A square grain hopper is welded from four walls; this is the one on the operator's side. It guides grain to an off-centre throat.

Datum: the hopper's middle at rim height; x towards this wall, y sideways, z up, in mm.
- The side walls meet it along lines through (205, ±205, 0), (205, ±205, -75), (68, ±50, -200.8) and (-53, ±25, -271.9).
- Their flat rims run out to 225 and meet this wall's rim at 45°.
- The last edge, 50 mm wide, ends on a sloping flange and is welded to it.
- A 25 kg sack rests on the rim.
- Grain must slide off; food contact, hot washing.
- 120 a year.

The four corner lines give four flats in a row: rim, upright band, sloping wall and throat floor. I make them from one piece of 2 mm 304 sheet, laser-cut and folded three times, so the only seams are those to the neighbours.

All bends have a 2 mm inside radius, so one tool does them. The rim keeps a 16 mm flat beyond its bend. If the sack's 250 N rests on 100 mm of its outer edge, 20 mm out, the bend sees 75 MPa.

The edges stand back 0.05 mm from the corner lines, which gives a close seam for TIG welding without filling. Not so at the rim's two corners: there the bend is only as wide as the upright band and stops 4 mm short of the mitre, which leaves a hole about 4 mm square. Each hole must be closed with filler rod and ground flush, or it will trap grain and wash water.

The sloping wall falls at about 43°, but the throat floor only at 30°, because it must reach 121 mm sideways within 71 mm of height. The inside must therefore be smooth, and damp powder is to be tested there. The sheet is polished.

The part in FreeCAD (millimetres):

```python
"""Rear panel."""

from math import atan2, degrees, radians, tan
import FreeCAD as App
import Part
from FreeCAD import Vector

PLATE_T = 6
SHIM_T = 1.6
GASKET_GAP = SHIM_T
SLOPE, FOOT_X, FOOT_Z = 50, 342, 217
Y_AXIS = Vector(0, 1, 0)
CASING = App.Placement(Vector(FOOT_X, 0, FOOT_Z), App.Rotation(Y_AXIS, 90 - SLOPE))
NECK_AT = 117
NECK_H = 106
HOPPER_X, HOPPER_Z, HOPPER_W, RIM_W, SKIRT_H = 246, 615, 450, 20, 75
SHEET_T, BEND_R, SEAM_GAP = 2, 2, 0.05
THROAT_W, THROAT_REAR = 100, 68
THROAT_LIP, THROAT_UP = 18, 30  # the throat's uphill wall
FLOOR_W, THROAT_DOWN, FLOOR_GAP = 50, 48, 0.4
HOPPER = App.Placement(Vector(HOPPER_X, 0, HOPPER_Z), App.Rotation())
HOPPER_SEAT = CASING * App.Placement(Vector(-NECK_H - GASKET_GAP - PLATE_T, 0, NECK_AT), App.Rotation(Y_AXIS, -90))  # the flange's top; +x is uphill
LIP_TOP, FLOOR_END = [(HOPPER.inverse() * HOPPER_SEAT).multVec(Vector(x, 0, z))
                      for x, z in ((THROAT_UP, THROAT_LIP), (-THROAT_DOWN, FLOOR_GAP))]
SKIRT = HOPPER_W / 2 - RIM_W


def panel_stations(*throat):
    """A panel's inner face from rim to throat: distance from the hopper's middle, height, and its two edges there."""
    return [(x, z, -x, x) for x, z in ((HOPPER_W / 2, 0), (SKIRT, 0), (SKIRT, -SKIRT_H))] + list(throat)


THROAT_EDGES = (-THROAT_W / 2, THROAT_W / 2)
REAR_PANEL = panel_stations((THROAT_REAR, LIP_TOP.z, *THROAT_EDGES), (-FLOOR_END.x, FLOOR_END.z, -FLOOR_W / 2, FLOOR_W / 2))


def panel_flats(stations):
    """The flats between the bends: plane, length, edges at the start and the end, and the bend that follows, + away from the inside."""
    points = [Vector(x, 0, z) for x, z, _, _ in stations]
    runs = [b - a for a, b in zip(points, points[1:])]
    bends = [0] + [round(degrees(atan2(a.x * b.z - a.z * b.x, a.dot(b))), 6) for a, b in zip(runs, runs[1:])] + [0]
    setbacks = [(BEND_R + SHEET_T * (bend > 0)) * tan(radians(abs(bend) / 2)) for bend in bends]
    for i, run in enumerate(runs):
        way, first, last = Vector(run).normalize(), stations[i][2:], stations[i + 1][2:]
        start, end = [tuple(a + (b - a) * s / run.Length + gap for a, b, gap in zip(first, last, (SEAM_GAP, -SEAM_GAP)))
                      for s in (setbacks[i], run.Length - setbacks[i + 1])]
        plane = App.Placement(points[i] + way * setbacks[i], App.Rotation(way, Y_AXIS, way.cross(Y_AXIS), "XYZ"))
        yield plane, run.Length - setbacks[i] - setbacks[i + 1], start, end, bends[i + 1]


def bend_edges(before, after):
    """A bend is as wide as the narrower of its two flats."""
    return max(before[0], after[0]), min(before[1], after[1])


def polygon_face(*points):
    """The flat face inside a closed outline."""
    corners = [Vector(*p) for p in points]
    return Part.Face(Part.makePolygon(corners + corners[:1]))


flats = list(panel_flats(REAR_PANEL))
pieces = []
for i, (plane, length, start, end, bend) in enumerate(flats):
    flat = polygon_face(
        (0, start[0], 0), (length, end[0], 0), (length, end[1], 0), (0, start[1], 0)
    ).extrude(Vector(0, 0, SHEET_T))
    flat.Placement = plane
    pieces.append(flat)
    if bend:
        y0, y1 = bend_edges(end, flats[i + 1][2])
        centre = SHEET_T + BEND_R if bend > 0 else -BEND_R
        curve = polygon_face(
            (length, y0, 0), (length, y1, 0), (length, y1, SHEET_T), (length, y0, SHEET_T)
        ).revolve(Vector(length, 0, centre), Vector(0, -bend, 0), abs(bend))
        curve.Placement = plane
        pieces.append(curve)

sheet = pieces[0].multiFuse(pieces[1:]).removeSplitter()

result = sheet
Part.show(result)
```
